- Purpose: let a gland's rubber seal, made for cables of 9 to 11.5 mm, also close on cables of 6.5 to 9 mm.
- The seal is a silicone sleeve with an 11.6 mm bore, 11 mm long. From its mid-length, two round grooves lie 2 mm either way; each has a radius of 0.8 mm and is 0.4 mm deep.
- The seal is squeezed lengthwise down to about 8 mm and presses inward all round. This part must pass that pressure on to the sheath.
- It must stay put while a cable is pushed through from either end, yet a fitter pulls it out by hand for thicker cables.
- Conditions: -40 to +100 °C, 30 bar along the cable.
- We need 10,000 a year.

To follow the seal as it deforms, this part is moulded in the same rubber, silicone. It is a sleeve that fills the 11.6 mm bore, with a 9 mm bore of its own, so on the thinnest cable it closes by only 2.5 mm.

Two round beads, 0.4 mm high and 4 mm apart, snap into the seal's grooves. They hold against a cable pushed from either side, and are low enough to pull out by hand. They also strip from the mould cavity once the core is drawn.

The length is 8 mm, which leaves 1.5 mm of the seal free at each end. Both mouths flare to 10.6 mm at 30° to the axis, so a cut cable end slides in instead of catching the rubber. The rim there is still 0.5 mm thick. The part is the same from both ends, so it can't be fitted the wrong way round.

The model, in CadQuery:

```python
"""Seal insert. Thickens the seal for thin cables, and is pulled out for thick ones."""

from math import radians, tan
import cadquery as cq

FLARE = 0.8
LEAD_IN = 30  # degrees to the axis, on every cone that a cable's end meets
SEAL_BORE = 11.6  # for cables of 9 to 11.5
INSERT_BORE, INSERT_L = 9, 8  # for cables of 6.5 to 9
BEAD_R, BEAD_H, BEAD_SPACING = 0.8, 0.4, 4


def ramp(rise):
    """The length of a lead-in cone that rises so much a side."""
    return rise / tan(radians(LEAD_IN))


def beads(middle):
    """The two round beads that key the insert into the seal's bore, about height middle."""
    bead = cq.Solid.makeTorus(SEAL_BORE / 2 + BEAD_H - BEAD_R, BEAD_R)
    return (
        cq.Workplane("XY")
        .pushPoints([(0, 0, middle - BEAD_SPACING / 2), (0, 0, middle + BEAD_SPACING / 2)])
        .eachpoint(lambda loc: bead.moved(loc))
    )


result = (
    cq.Workplane("XZ")
    .polyline([
        (INSERT_BORE / 2 + FLARE, 0),
        (SEAL_BORE / 2, 0),
        (SEAL_BORE / 2, INSERT_L),
        (INSERT_BORE / 2 + FLARE, INSERT_L),
        (INSERT_BORE / 2, INSERT_L - ramp(FLARE)),
        (INSERT_BORE / 2, ramp(FLARE)),
    ])
    .close()
    .revolve(360, (0, 0, 0), (0, 1, 0))
    .union(beads(INSERT_L / 2))
)
```
